This part closes the rear of an actuator's gearbox and links the actuator to its rear bracket. Datum: joint face and screw axis; Y points to the motor, Z to the rear.

- Base outline: 39.5 mm wide, floor at Y −22.25, lower corners R7.5, half-round top about the motor axis at Y 33.
- Base gasket: foam, inside a lip 1 mm wide that the cover bears on; it stands 0.5 mm out of the joint face until squeezed.
- M3 threads in the base: (±14, −16.5) and (0, 47.5).
- 3 mm gear pins at (8.1, 20.4) and (−4.4, 15.3), ending at Z 7.0 and 9.6; their gears end at Z 2.1 and 6.7.
- Screw tail: a bush 4 × 8 × 4 mm, from Z 12.5.
- Screw's gear: 21.6 mm across, ending at Z 6.7; its M6 lock nut ends at Z 11.3. Motor's pinion: 15.6 mm across, ending at Z −2.5.
- Rear pin: 8 mm, along X, at Z 24. Clevis gap 22 mm, cheek radius 7 mm; at most 12 mm beyond the pin.
- Cable boot: neck 8.6 mm wide, to be squeezed 0.3 mm all round, centred at Z 5.2, leaving 47° from +Y toward −X about the motor axis.
- Four loose leads pass on the −X side.
- 200 N both ways, 900 N if blocked; IP54; 50,000 a year.

One piece has to be lid, bearing support and bracket, with bosses at many heights. At 50,000 a year that is a die casting, in A380, with walls of 2.3 mm, a floor of 2.5 mm and 2° of draft outside.

The lug is 17.7 mm square at its tip and 18.3 mm at its foot, so it enters the clevis. It stands on a pad 27 mm across. The pin lies 8.5 mm above the pad, so the cheeks clear it by 1.5 mm. Two slides core the eye, which is then bored to 8 mm. A blocked pull puts 900/(8 × 17.7) = 6 MPa on it.

The lower two screws carry about 330 N each, and their bosses merge into the corners. The pin holes are reamed to 3.04 mm, so the gear pins also locate the cover. A recess behind the pad leads to the bush's seat.

An inner wall shuts the leads off from the gears. The boot's notch is open at the joint face, so the cable is laid in, not threaded.

CAD program (CadQuery, mm):

```python
"""Gearbox cover."""

import math
import cadquery as cq

MOTOR_OFFSET = 33  # screw axis to motor axis
EYE_D = 8
REAR_EYE = 41
BOX_W, BOX_H, BOX_CORNER, BOX_DRAFT, BOX_EDGE = 39.5, 75, 7.5, 2, 0.5
BOX_TOP = MOTOR_OFFSET + BOX_W / 2
ROD_HEIGHT = BOX_H - BOX_TOP  # screw axis above the floor
BASE_DEPTH, COVER_DEPTH = 17, 12
COVER_AT = BASE_DEPTH
BOX_WALL = 2.3
COVER_FLOOR = 2.5
CORE_DRAFT, ROOT_FILLET, LEAD_IN = 2.5, 0.6, 0.3  # on bosses, cored holes and machined seats
LUG_SIDE, LUG_L, LUG_DRAFT, LUG_CORNER = 17.7, 17, 1, 1
PAD_D, PAD_H, PAD_RECESS_D, PAD_FLOOR = 27, 3.5, 20, 3  # the lug's foot
COVER_SCREWS = [(-14, -16.5), (14, -16.5), (0, MOTOR_OFFSET + 14.5)]
COVER_BOSS_D = 6.2
COVER_SINK_D = 6.4
COVER_SINK = 2.7
GUARD_T, GUARD_GAP, GUARD_DRAFT = 2, 0.2, 1.5  # a wall in each half shuts the leads off from the teeth; it ends so far short of the joint face
PINION_GUARD, OUTPUT_GUARD = (9.5, 105, 200), (12.4, 165, 300)  # radius and angles of its arcs round motor and screw axis
GUARD_SIDE, GUARD_KNEE, GUARD_ENDS = -14.1, 26.5, (14.2, 8)  # its straight run beside the second gear, and where that ends in base and cover
BUSH_D = 8
BUSH_L = 4
BUSH_RELIEF_D, BUSH_RELIEF = 6, 1.2  # the room behind its seat
TAIL_BUSH_AT = COVER_DEPTH + PAD_H - PAD_FLOOR  # from the cover's joint face
MODULE = 0.6
MOTOR_TEETH, WHEEL_TEETH, PINION_TEETH, OUTPUT_TEETH = 24, 26, 19, 34
WHEEL_W = 4
PINION_W = 4.8
GEAR_AT, END_PLAY = (10.3, 14.9), 0.2  # where the two compound gears start; like PIN_AT and REAR_EYE, from the base's front face, 17 before the joint face
PIN_L = 20
PIN_AT = (4, 6.6)
PIN_BOSS_D = 5.2
PIN_SLIP_D = 3.04
PIN_DRILL, PIN_REAMED, PIN_ROOM = 2.8, 0.3, 1  # the reamer and the drill go so far past the pin
SECOND_PIN_ANGLE = 106
BOOT_ANGLE, BOOT_AT = 47, 5.2  # from +Y toward -X; from the cover's joint face
BOOT_NOTCH_W = 8
CLEARANCE = {2.5: 2.9, 3: 3.4}
MOTOR_AXIS = (0, MOTOR_OFFSET)


def slope(degrees):
    return math.tan(math.radians(degrees))


def polar(radius, degrees, centre=(0, 0)):
    return centre[0] + radius * math.cos(math.radians(degrees)), centre[1] + radius * math.sin(math.radians(degrees))


def bearing_of(a, b):
    return math.degrees(math.atan2(b[1] - a[1], b[0] - a[0]))


def gear_pins():
    """The two pins, each at the centre distances of the meshes beside it."""
    first, second, third = (MODULE * teeth / 2 for teeth in (MOTOR_TEETH + WHEEL_TEETH, PINION_TEETH + WHEEL_TEETH, PINION_TEETH + OUTPUT_TEETH))
    lower = polar(third, SECOND_PIN_ANGLE)
    span = math.dist(lower, MOTOR_AXIS)
    swing = math.degrees(math.acos((second**2 + span**2 - first**2) / (2 * second * span)))
    return [polar(second, bearing_of(lower, MOTOR_AXIS) - swing, lower), lower]


PINS = gear_pins()
PIN_HEADS = [at + WHEEL_W + PINION_W + END_PLAY - COVER_AT for at in GEAR_AT]  # faces of the pin bosses in the cover


def peg(spot, root, tip, d, draft=CORE_DRAFT):
    """A drafted boss or core pin, d across at its tip."""
    way = 1 if tip > root else -1
    length = abs(tip - root)
    return cq.Solid.makeCone(d / 2 + length * slope(draft), d / 2, length, cq.Vector(*spot, root), cq.Vector(0, 0, way))


def bore(spot, start, end, d):
    return cq.Solid.makeCylinder(d / 2, abs(end - start), cq.Vector(*spot, min(start, end)))


def roots(piece, feature, z):
    """The edges that the feature left at the height z."""

    def at_root(edge):
        box = edge.BoundingBox()
        if box.zmin < z - 0.01 or box.zmax > z + 0.01:
            return False
        return feature.distance(cq.Vertex.makeVertex(*edge.positionAt(0.5).toTuple())) < 0.01

    return piece.edges().filter(at_root)


def box_outline(inset=0.0):
    half, low, corner = BOX_W / 2 - inset, inset - ROD_HEIGHT, BOX_CORNER - inset
    return (
        cq.Workplane("XY")
        .moveTo(half, MOTOR_OFFSET)
        .threePointArc((0, MOTOR_OFFSET + half), (-half, MOTOR_OFFSET))
        .lineTo(-half, low + corner)
        .tangentArcPoint((-half + corner, low), relative=False)
        .lineTo(half - corner, low)
        .tangentArcPoint((half, low + corner), relative=False)
        .close()
    )


def box_half(depth, inset, edge):
    """The tapered outside, or the room, of a gearbox half, from its joint face."""
    return box_outline(inset).extrude(depth, taper=BOX_DRAFT).faces(">Z").edges().fillet(edge)


def screw_bosses(root, tip, d, draft, within):
    """The cover screws' bosses, each run into the wall or corner beside it."""
    root_d = d + 2 * abs(tip - root) * slope(draft)
    bosses = []
    for (x, y), (across, up) in zip(COVER_SCREWS, ((-1, -1), (1, -1), (0, 1))):
        profile = cq.Sketch().rect(root_d + abs(across) * d, root_d + d).vertices().fillet(root_d / 2 - 0.05)
        boss = (
            cq.Workplane("XY", origin=(x + across * d / 2, y + up * d / 2, root))
            .placeSketch(profile)
            .extrude(tip - root, taper=draft)
        )
        bosses.append(boss.intersect(within))
    return bosses


def guard_wall(root, tip):
    """It runs round the motor's pinion, then straight from corner to corner, and round the screw axis."""
    radius, start, end = PINION_GUARD
    output_radius, output_start, output_end = OUTPUT_GUARD
    loop = (
        cq.Workplane("XY")
        .moveTo(*polar(radius, start, MOTOR_AXIS))
        .threePointArc(polar(radius, (start + end) / 2, MOTOR_AXIS), polar(radius, end, MOTOR_AXIS))
        .lineTo(GUARD_SIDE, GUARD_KNEE)
        .lineTo(GUARD_SIDE, GUARD_ENDS[1])
        .lineTo(*polar(output_radius, output_start))
        .threePointArc(polar(output_radius, (output_start + output_end) / 2), polar(output_radius, output_end))
        .close()
        .val()
    )
    corners = sorted(loop.Vertices(), key=lambda v: v.Center().y)[1:-1]
    loop = loop.fillet2D(GUARD_T, corners)
    # the middle line is the loop without the long line that closes it
    middle = cq.Wire.assembleEdges([e for e in loop.Edges() if e.Length() < BOX_W])
    foot = middle.offset2D(GUARD_T / 2)[0].translate(cq.Vector(0, 0, root))
    crest = middle.offset2D(GUARD_T / 2 - abs(tip - root) * slope(GUARD_DRAFT))[0].translate(cq.Vector(0, 0, tip))
    return cq.Solid.makeLoft([foot, crest], True)


def boot_tongue(width, foot):
    """A round-ended tongue that runs out through the cover's wall along +Y."""
    return (
        cq.Workplane("XZ")
        .moveTo(-width / 2, BOOT_AT)
        .lineTo(-width / 2, foot)
        .lineTo(width / 2, foot)
        .lineTo(width / 2, BOOT_AT)
        .threePointArc((0, BOOT_AT + width / 2), (-width / 2, BOOT_AT))
        .close()
        .extrude(-BOX_W)
    )


def cover_casting():
    room, foot = COVER_DEPTH - COVER_FLOOR, COVER_DEPTH + PAD_H
    pad = peg((0, 0), COVER_DEPTH, foot, PAD_D, 10)
    cover = box_half(COVER_DEPTH, 0, BOX_EDGE).union(pad)
    cover = roots(cover, pad, COVER_DEPTH).fillet(ROOT_FILLET)

    side = LUG_SIDE + 2 * LUG_L * slope(LUG_DRAFT)
    profile = cq.Sketch().rect(side, side).vertices().fillet(LUG_CORNER + LUG_L * slope(LUG_DRAFT))
    lug = cq.Workplane("XY", origin=(0, 0, foot)).placeSketch(profile).extrude(LUG_L, taper=LUG_DRAFT)
    cover = cover.union(lug)
    cover = roots(cover, lug.val(), foot).fillet(ROOT_FILLET)
    cover = cover.faces(">Z").edges().fillet(BOX_EDGE)

    cover = cover.cut(box_half(room, BOX_WALL, 0.8))
    recess = peg((0, 0), room, TAIL_BUSH_AT, PAD_RECESS_D, 10)
    cover = cover.cut(recess)
    cover = roots(cover, recess, TAIL_BUSH_AT).fillet(ROOT_FILLET)

    walls = box_half(COVER_DEPTH, BOX_WALL / 2, 0.3)
    for boss in screw_bosses(room + 0.5, 0, COVER_BOSS_D, 1.5, walls):
        cover = cover.union(boss)
    for boss in screw_bosses(room + 0.5, room - COVER_FLOOR, COVER_SINK_D + 2.6, CORE_DRAFT, walls):
        cover = cover.union(boss)
    pin_bosses = cq.Compound.makeCompound([peg(spot, room, top, PIN_BOSS_D + 0.4) for spot, top in zip(PINS, PIN_HEADS)])
    cover = cover.union(pin_bosses)
    cover = roots(cover, pin_bosses, room).fillet(ROOT_FILLET)

    # cored holes, and the notch for the cable boot
    for spot in COVER_SCREWS:
        cover = cover.cut(peg(spot, COVER_DEPTH, COVER_DEPTH - COVER_SINK, COVER_SINK_D))
        cover = cover.cut(peg(spot, 0, COVER_DEPTH - COVER_SINK, CLEARANCE[3], 1.5))
    cover = cover.cut(peg((0, 0), TAIL_BUSH_AT, TAIL_BUSH_AT + BUSH_L + BUSH_RELIEF, BUSH_RELIEF_D))
    notch = boot_tongue(BOOT_NOTCH_W, 0).rotate((0, 0, 0), (0, 0, 1), BOOT_ANGLE).translate((*MOTOR_AXIS, 0))
    cover = cover.cut(notch)

    guard = guard_wall(room, GUARD_GAP)
    cover = cover.union(guard)
    return roots(cover, guard, room).fillet(ROOT_FILLET)


cover = cover_casting()
cover = cover.cut(bore((0, 0), TAIL_BUSH_AT, TAIL_BUSH_AT + BUSH_L, BUSH_D))
cover = cover.cut(peg((0, 0), TAIL_BUSH_AT, TAIL_BUSH_AT + LEAD_IN, BUSH_D, 45))
for spot, foot, top in zip(PINS, PIN_AT, PIN_HEADS):  # the gear pins also locate the cover
    end = foot + PIN_L - COVER_AT
    cover = cover.cut(bore(spot, top, end + PIN_REAMED, PIN_SLIP_D))
    cover = cover.cut(bore(spot, top, end + PIN_ROOM, PIN_DRILL))
    cover = cover.cut(peg(spot, top, top + LEAD_IN, PIN_SLIP_D, 45))
eye = cq.Workplane("YZ", origin=(0, 0, REAR_EYE - COVER_AT)).circle(EYE_D / 2).extrude(PAD_D / 2, both=True)

result = cover.cut(eye)
```
